Four of these lift a complete power transformer, an estimated 80 to 90 t with oil, by crane.
- Slings are never equally long, so two diagonal lugs may carry everything: 441 kN each, straight up.
- The lug takes a shackle with a 70 mm pin and legs 70 mm thick.
- It joins the tank's outer wall. Below it is the flat top of a stiffener that stands out 270 mm; 685 mm higher is the underside of the tank's rim, which stands out 60 mm. The shackle must pass the rim.
- Radiator panels begin 329 mm out from the wall.
- It stays on the tank outdoors, at -20 to 40 C.
- We need 240 a year.

Two lugs may have to carry 90 t, and the shackle must get past the rim.

The lug is plasma-cut from 30 mm S355 and welded to wall, stiffener and rim. It fills the whole 685 mm between the last two, so the pull's 105 mm lever hardly matters: 441,000 x 105 / (30 x 685² / 6) = 20 N/mm² along the wall.

The eye's centre is 105 mm out. That puts a 70 mm shackle leg 10 mm clear of the rim's edge. The eye is 75 mm, for a 70 mm pin, which bears with 441,000 / (70 x 30) = 210 N/mm². Above it 57.5 mm of plate remains, and tearing out would shear two such strips at 128 N/mm².

The plate stands out 120 mm at its foot and 190 mm at the eye, well short of the radiator panels. Its outer corners are rounded to 80 mm.

The part in CadQuery (millimetres):

```python
"""Lifting lug."""

import cadquery as cq

RIM_Z = 3770
STIFF_ZS = (1155, 2025, 2895)
STIFF_H = 380
LUG_Z = STIFF_ZS[-1] + STIFF_H / 2
LUG_T = 30
LUG_OUT, LUG_H, LUG_TOE, LUG_RISE, LUG_R, LUG_EYE, LUG_EYE_AT = 190, RIM_Z - LUG_Z, 120, 505, 80, 75, (105, 590)


def make_lifting_lug():
    return (
        cq.Workplane("XZ")
        .polyline([(0, 0), (LUG_TOE, 0), (LUG_OUT, LUG_RISE), (LUG_OUT, LUG_H), (0, LUG_H)])
        .close()
        .moveTo(*LUG_EYE_AT)
        .circle(LUG_EYE / 2)
        .extrude(LUG_T / 2, both=True)
        .edges("|Y")
        .edges(">X")
        .fillet(LUG_R)
    )


result = make_lifting_lug()
```
